A drone stands on four padded feet. On each side a straight, level runner joins the front foot to the rear one. Please design the runner; positions are from its middle.

- Each foot is a two-part elbow that closes on a round seat of 18 mm. The runner's ends stop at ±281 mm, and the elbows reach inward to ±194 mm.
- An M4 screw crosses elbow and runner at ±229 mm.
- The pads normally keep it off the ground, but the drone may come to rest with a stone under the middle. Take half its 30 kg there.
- It lies in wet grass and chemical residue.
- Weight is taken from the flight time.
- 2,000 a year, replaceable by the user.

The stone is the case to design for. Half of 30 kg is 147 N in the middle of a free span of 388 mm, which gives 147 x 0.388 / 4 = 14.3 N m. An 18 x 1 mm tube has a section modulus of 215 mm³, so it sees 66 MPa. 6061-T6 yields at about four times that.

A wall of 1.5 mm would also fit the elbows, but it would add 37 g to each runner for strength that isn't needed.

That makes it plain stock tube, sawn to 562 mm, drilled in a jig and anodised against wet grass and residue. The two 4.5 mm cross holes are 52 mm from the ends, inside the elbows, where they don't weaken the free span. The part is the same from either end, so a user can't fit it the wrong way round.

The part in CadQuery (millimetres):

```python
"""Skid, drawn along x from one end at x = 0; its middle, the brief's datum, is at x = 281."""

import cadquery as cq

CLEAR = {3: 3.4, 4: 4.5, 5: 5.5}
LEG_D = 18
LIGHT_WALL = 1
SKID_Y = 297
BOOT_SEAT = 16
BOOT_SCREW = 68
SKID_HALF = SKID_Y - BOOT_SEAT

screw_holes = (
    cq.Workplane("XY")
    .pushPoints([(SKID_HALF + s * (SKID_Y - BOOT_SCREW), 0) for s in (1, -1)])
    .circle(CLEAR[4] / 2)
    .extrude(LEG_D, both=True)
)

result = (
    cq.Workplane("YZ")
    .circle(LEG_D / 2)
    .circle(LEG_D / 2 - LIGHT_WALL)
    .extrude(2 * SKID_HALF)
    .cut(screw_holes)
)
```
